This is a servo's output: wheel and shaft. Heights are from its lower end; 20,000 a year.

- Pinion: 13 teeth, module 0.4, 20°, shift +0.3, 11 mm away, full teeth from 1 to 5.3. Ratio 42 to 13.
- Two 6 × 10 × 3 mm bearings. The lower (0 to 3) runs on a fixed post inside this part; the upper (8 to 11) sits in the case and must slip on.
- Above 5.3, a wheel of 14.4 mm turns on the pinion's axis.
- Fixed blocks, from 5.3 up and outside radius 5.3 mm, stand 1.2 mm beyond the ±108° radii and must stop it there. The case leaves 8.9 mm radius.
- A sensor blade, 2.05 mm wide and sprung, 0.3 mm off centre on a 3 mm shaft, reaches 5.2. It must enter one way only.
- Top: standard 25-tooth, 5.9 mm spline, 12.3 to 15.9; an M3 screw enters 6.6 mm.
- Load: 1.65 N·m, reversing, with up to 204 N sideways at 17 mm.

One piece of 16MnCr5 carries teeth, shaft and stop, so no joint has to pass on 1.65 N·m. A headed blank is turned, milled, hobbed, case-hardened and ground.

The 42 teeth, 3.9 mm wide, take 1.65 / 0.0084 = 196 N. The lower bearing presses into a 9.99 mm seat inside the gear, with 2.8 mm of steel up to the tooth roots. The upper journal is 5.985 mm, so its bearing slips on. The hub between them is 6.8 mm and clears the neighbouring wheel by 0.4 mm.

The stop is a lug 2.4 mm wide that reaches 7.6 mm radius, blended into the hub. A slot 2 mm wide, 0.3 mm off centre, squeezes the blade and refuses it the wrong way round.

Below the spline a 5.2 mm neck lets the broach run out. It is the weakest section: with the M3 thread inside, stall twists it with 67 MPa and bends it with up to 96 MPa. Between the thread's drilled end and the slot, 1.3 mm of steel remains.

The part in FreeCAD (millimetres):

```python
"""Output gear."""

import math

import FreeCAD as App
import Part
from FreeCAD import Vector

SEAM_Z = 24.8
STAGE_4 = (0.4, 13, 42, 0.3, 0.01)
BUSH_FLANGE_T = 0.3
FIRST_FACE = 1
SECOND_FACE = 1.2
OUTPUT_FACE = 3.9
GEAR_GAP, END_PLAY = 0.4, 0.15
FIRST_Z = SEAM_Z + BUSH_FLANGE_T
SECOND_Z = FIRST_Z + FIRST_FACE + GEAR_GAP
THIRD_Z = SECOND_Z + SECOND_FACE + GEAR_GAP
BEARING_BORE, BEARING_D, BEARING_W = 6, 10, 3  # MR106ZZ
BEARING_RELIEF_D, HUB_D, SKIRT_D, SKIRT_H = 8.6, 6.8, 11.6, 1
JOURNAL_D = BEARING_BORE - 0.015  # the upper inner ring slips on, so that no press goes through the balls
LOWER_SEAT_D = BEARING_D - 0.01
OUTPUT_Z = THIRD_Z - SKIRT_H
UPPER_BEARING_Z = 35.1
SPLINE_TOP_Z, SPLINE_L = 43, 3.6
SPLINE_D, SPLINE_ROOT_D, SPLINE_TEETH = 5.9, 5.3, 25  # the 25T servo spline
NECK_D, NECK_L = 5.2, 1.1  # the broach runs out here
HORN_THREAD, HORN_TAP_DRILL, HORN_THREAD_L, HORN_DRILL_L = 3, 2.5, 7.4, 8.6  # M3
KEY_W, KEY_L, KEY_DEPTH, KEY_Y, KEY_LEAD_IN = 2, 4.2, 2.2, 0.3, 0.3  # the potentiometer's blade lies off centre, and enters its slot one way only
STOP_LUG_W, STOP_LUG_R, STOP_LUG_H, STOP_LUG_BLEND = 2.4, 7.6, 2.6, 2.6  # in one piece with the gear


def turned(points):
    """A round piece, from the (radius, z) corners of its half section."""
    corners = [Vector(r, 0, z) for r, z in points]
    section = Part.Face(Part.makePolygon(corners + corners[:1]))
    return section.revolve(Vector(0, 0, 0), Vector(0, 0, 1), 360)


def line(a, b):
    return Part.LineSegment(a, b).toShape()


def arc(a, b, c):
    return Part.Arc(a, b, c).toShape()


def tip_d(module, teeth, shift):
    return module * (teeth + 2 + 2 * shift)


def root_d(module, teeth, shift):
    return module * (teeth - 2.5 + 2 * shift)


def wheel_of(stage):
    return stage[0], stage[2], -stage[3]


def toothed(module, teeth, shift, z, thinning):
    """A 20 degree involute outline at height z, with a tooth on +x."""
    alpha = math.radians(20)
    pitch_r = module * teeth / 2
    base_r, tip_r, root_r = pitch_r * math.cos(alpha), tip_d(module, teeth, shift) / 2, root_d(module, teeth, shift) / 2
    thickness = module * (math.pi / 2 + 2 * shift * math.tan(alpha)) - thinning

    def flank(r, side, tooth):
        roll = math.acos(min(base_r / r, 1))
        half = thickness / (2 * pitch_r) + math.tan(alpha) - alpha - math.tan(roll) + roll
        turn = 2 * math.pi * tooth / teeth + side * half
        return Vector(r * math.cos(turn), r * math.sin(turn), z)

    foot_r = max(base_r, root_r)
    middle_r = (foot_r + tip_r) / 2
    edges = []
    for k in range(teeth):
        if foot_r > root_r:
            edges.append(line(flank(root_r, -1, k), flank(foot_r, -1, k)))
        edges.append(arc(*(flank(r, -1, k) for r in (foot_r, middle_r, tip_r))))
        edges.append(arc(flank(tip_r, -1, k), flank(tip_r, 0, k), flank(tip_r, 1, k)))
        edges.append(arc(*(flank(r, 1, k) for r in (tip_r, middle_r, foot_r))))
        if foot_r > root_r:
            edges.append(line(flank(foot_r, 1, k), flank(root_r, 1, k)))
        edges.append(arc(flank(root_r, 1, k), flank(root_r, 0, k + 0.5), flank(root_r, -1, k + 1)))
    return Part.Face(Part.Wire(edges))


def wheel_outline(stage, z=0):
    return toothed(*wheel_of(stage), z, thinning=stage[4])


def spline(z=0):
    """The straight-sided serration of the output shaft."""
    tooth = ((-0.4, SPLINE_ROOT_D), (-0.1, SPLINE_D), (0.1, SPLINE_D), (0.4, SPLINE_ROOT_D))
    corners = [(2 * math.pi * (k + share) / SPLINE_TEETH, d / 2) for k in range(SPLINE_TEETH) for share, d in tooth]
    points = [Vector(r * math.cos(turn), r * math.sin(turn), z) for turn, r in corners]
    return Part.Face(Part.makePolygon(points + points[:1]))


def lug_outline(z):
    """The stop lug, blended into the hub."""
    hub_r, half_w = HUB_D / 2, STOP_LUG_W / 2
    blend_y = half_w + STOP_LUG_BLEND
    blend_x = math.sqrt((hub_r + STOP_LUG_BLEND) ** 2 - blend_y ** 2)
    hub_turn = math.atan2(blend_y, blend_x)
    middle_turn = (hub_turn + math.pi / 2) / 2  # halfway round the blend, seen from its centre
    hub_x, hub_y = hub_r * math.cos(hub_turn), hub_r * math.sin(hub_turn)
    middle_x = blend_x - STOP_LUG_BLEND * math.cos(middle_turn)
    middle_y = blend_y - STOP_LUG_BLEND * math.sin(middle_turn)
    end_x = math.sqrt(STOP_LUG_R ** 2 - half_w ** 2)
    return Part.Face(Part.Wire([
        arc(Vector(hub_x, hub_y, z), Vector(-hub_r, 0, z), Vector(hub_x, -hub_y, z)),
        arc(Vector(hub_x, -hub_y, z), Vector(middle_x, -middle_y, z), Vector(blend_x, -half_w, z)),
        line(Vector(blend_x, -half_w, z), Vector(end_x, -half_w, z)),
        arc(Vector(end_x, -half_w, z), Vector(STOP_LUG_R, 0, z), Vector(end_x, half_w, z)),
        line(Vector(end_x, half_w, z), Vector(blend_x, half_w, z)),
        arc(Vector(blend_x, half_w, z), Vector(middle_x, middle_y, z), Vector(hub_x, hub_y, z)),
    ]))


def key_outline(z):
    x, r = (KEY_L - KEY_W) / 2, KEY_W / 2
    low, high = KEY_Y - r, KEY_Y + r
    return Part.Face(Part.Wire([
        line(Vector(-x, low, z), Vector(x, low, z)),
        arc(Vector(x, low, z), Vector(x + r, KEY_Y, z), Vector(x, high, z)),
        line(Vector(x, high, z), Vector(-x, high, z)),
        arc(Vector(-x, high, z), Vector(-x - r, KEY_Y, z), Vector(-x, low, z)),
    ]))


GEAR_TOP = SKIRT_H + OUTPUT_FACE
SHOULDER_TOP = UPPER_BEARING_Z - END_PLAY - OUTPUT_Z
JOURNAL_TOP = UPPER_BEARING_Z + BEARING_W - OUTPUT_Z
SHAFT_TOP = SPLINE_TOP_Z - OUTPUT_Z
RECESS_TOP = BEARING_W + 0.3

seat_r, drill_r, spline_z = LOWER_SEAT_D / 2, HORN_TAP_DRILL / 2, SHAFT_TOP - SPLINE_L
gear = turned([(0, 0), (SKIRT_D / 2, 0), (SKIRT_D / 2, GEAR_TOP), (HUB_D / 2, GEAR_TOP), (HUB_D / 2, SHOULDER_TOP), (JOURNAL_D / 2, SHOULDER_TOP),
               (JOURNAL_D / 2, JOURNAL_TOP), (SPLINE_D / 2, spline_z - NECK_L), (NECK_D / 2, spline_z - NECK_L), (NECK_D / 2, spline_z), (0, spline_z)])
gear = gear.fuse(wheel_outline(STAGE_4, SKIRT_H).extrude(Vector(0, 0, OUTPUT_FACE))).removeSplitter()
gear = gear.fuse(lug_outline(GEAR_TOP).extrude(Vector(0, 0, STOP_LUG_H))).removeSplitter()
gear = gear.fuse(spline(spline_z).extrude(Vector(0, 0, SPLINE_L))).removeSplitter()
gear = gear.cut(turned([(SPLINE_D / 2 - 0.3, SHAFT_TOP), (SPLINE_D / 2 + 0.1, SHAFT_TOP - 0.4), (SPLINE_D / 2 + 0.1, SHAFT_TOP)]))
gear = gear.cut(turned([(0, 0), (seat_r + 0.2, 0), (seat_r, 0.3), (seat_r, BEARING_W), (BEARING_RELIEF_D / 2, BEARING_W), (BEARING_RELIEF_D / 2, RECESS_TOP), (0, RECESS_TOP)]))
gear = gear.cut(turned([(0, SHAFT_TOP), (HORN_THREAD / 2 + 0.15, SHAFT_TOP), (HORN_THREAD / 2, SHAFT_TOP - 0.15), (HORN_THREAD / 2, SHAFT_TOP - HORN_THREAD_L), (drill_r, SHAFT_TOP - HORN_THREAD_L),
                        (drill_r, SHAFT_TOP - HORN_DRILL_L), (0, SHAFT_TOP - HORN_DRILL_L - drill_r * math.tan(math.radians(20)))]))
gear = gear.cut(key_outline(RECESS_TOP).extrude(Vector(0, 0, KEY_DEPTH))).removeSplitter()
key_centre = Vector(0, KEY_Y, RECESS_TOP)
key_edges = [e for e in gear.Edges if abs(e.CenterOfMass.z - RECESS_TOP) < 0.01 and (e.Vertexes[0].Point - key_centre).Length < KEY_L / 2]
gear = gear.makeChamfer(KEY_LEAD_IN, key_edges)

result = gear
Part.show(result)
```
